At every corner of an air cylinder's two caps, on a 32.5 mm square round the axis, a nut tightens a tie rod and also gives the machine builder a mounting thread. Depths run from the mounting face, which nothing may overtop. The cap has a 10.4 mm counterbore to 5 mm and an 8.1 mm guide bore to 6.5 mm, then a wider hole to 26 mm. There the barrel begins, with an 8.2 mm socket down to 31 mm. The tie rod's M6 thread starts at 17 mm, and an M6 mounting screw may come in as far as 16 mm. The nut is turned with a 6 mm hexagon key to 3 N·m, which together with 10 bar in the cylinder loads it with up to 2.7 kN, and it should also keep cap and barrel from twisting by more than 0.4°. The yearly number is 160,000.

A long thin sleeve with a head and a hexagon socket suits cold heading, and 160,000 a year pays for the tools. C10C forms easily; the nut is then tapped M6 and zinc plated.

The head is 10 mm across and 4.8 mm high, so it lies 0.2 mm below the mounting face. The 8 mm tail makes the nut 30 mm long and reaches 4.2 mm into the barrel's socket. With 0.05 mm of play in the cap and 0.1 mm in the barrel, at 23 mm from the axis, the cap can twist 0.37°.

The tail has 22 mm² outside the thread, so 2.7 kN gives 123 MPa. The socket is 6.1 mm across flats, which lets an M6 screw pass. It stops at 4 mm, inside the head. Carried on into the tail, its corners would leave a wall of only 0.5 mm.

The part in build123d (millimetres):

```python
"""Sleeve nut. Z runs into the cylinder from the head's outer face, which lies 0.2 below the cap's mounting face."""

from build123d import *

EDGE = 0.3
LEAD_IN = 0.5
TIE_D = 6
SLEEVE_HEAD_D, SLEEVE_HEAD_L, SLEEVE_KEY, SLEEVE_KEY_DEPTH = 10, 4.8, 6.1, 4
SLEEVE_D, SLEEVE_L = 8, 30  # the four tails dowel the cap to the barrel, within 0.4 degrees


def half_section(*points):
    """Half the section of a round piece, from (diameter, z) points."""
    with BuildSketch(Plane.XZ) as section:
        with BuildLine():
            Polyline([(d / 2, z) for d, z in points], close=True)
        make_face()
    return section.sketch


with BuildPart() as nut:
    revolve(half_section((TIE_D, 0), (SLEEVE_HEAD_D - 2 * EDGE, 0), (SLEEVE_HEAD_D, EDGE), (SLEEVE_HEAD_D, SLEEVE_HEAD_L),
                         (SLEEVE_D, SLEEVE_HEAD_L), (SLEEVE_D, SLEEVE_L - 2 * LEAD_IN), (SLEEVE_D - 2 * EDGE, SLEEVE_L),
                         (TIE_D, SLEEVE_L)), Axis.Z)
    with BuildSketch():
        RegularPolygon(SLEEVE_KEY / 2, 6, major_radius=False)
    extrude(amount=SLEEVE_KEY_DEPTH, mode=Mode.SUBTRACT)

result = nut.part
```
